On top of each shoulder of a living-room robot, cables turn over from the joint into the arm. Close that space with a round cap. It is the feature people see first, and a technician must get it off without a tool and without marks.

Measure from the shoulder cover's flat top, on the joint's axis. A low ring on that cover, 61.4 across at its foot and 4 high, is there to centre the cap. The cables reach up to 12.8. Three steel screw heads stand on a circle of 46.5, with their tops at 11.5. The cover's top is about 73 across, and a narrow step should remain round the cap. Nothing lies above.

It bears only hands and knocks, in dry rooms. Number a year: 600.

The cap should look and feel like metal, and at 600 a year turning needs no mould. It is turned hollow from aluminium bar and anodised bright.

Outside it is 64 across and 16 high, which leaves a step of about 4.5 on the cover. The wall is 1.2, so the inside is 61.6 and slips over the centring ring with 0.1 all round.

The roof is 1.5 thick, and its underside lies at 14.5. That height does two jobs: it clears the cables by 1.7, and it leaves exactly 3 over the steel screw heads. Magnets 3 thick, glued under the roof, cling to them there. No screw shows, and the cap pulls off by hand.

It weighs about 21 g, so small magnets hold it. The upper edge has a radius of 4, with 2.8 inside, so the wall keeps its thickness round the corner and no sharp edge meets a hand while the cap is on. The foot's two edges are rounded by 0.2: left sharp, they could nick fingers or mark the cover when the cap is pulled off.

The part in OpenSCAD (millimetres):

```openscad
// Shoulder cap.

$fn = 192;

SHOULDER_CAP_D = 64;
SHOULDER_CAP_H = 16;
SHOULDER_CAP_R = 4;
CAP_WALL = 1.2;
CAP_ROOF = 1.5;
CAP_FOOT_R = 0.2;  // spares fingers and the cover when the cap is pulled off

// Points of an arc about (x, z), from angle a to angle b.
function arc(x, z, r, a, b, steps = 16) =
    [for (i = [0:steps]) let (t = a + (b - a) * i / steps) [x + r * cos(t), z + r * sin(t)]];

module shoulder_cap() {
    outer_r = SHOULDER_CAP_D / 2;
    inner_r = outer_r - CAP_WALL;
    ceiling = SHOULDER_CAP_H - CAP_ROOF;
    inside_r = SHOULDER_CAP_R - CAP_WALL;

    rotate_extrude()
        polygon(concat(
            // outside
            arc(outer_r - CAP_FOOT_R, CAP_FOOT_R, CAP_FOOT_R, -90, 0),
            arc(outer_r - SHOULDER_CAP_R, SHOULDER_CAP_H - SHOULDER_CAP_R, SHOULDER_CAP_R, 0, 90),
            [[0, SHOULDER_CAP_H]],
            // inside
            [[0, ceiling]],
            arc(inner_r - inside_r, ceiling - inside_r, inside_r, 90, 0),
            arc(inner_r + CAP_FOOT_R, CAP_FOOT_R, CAP_FOOT_R, 180, 270)
        ));
}

shoulder_cap();
```
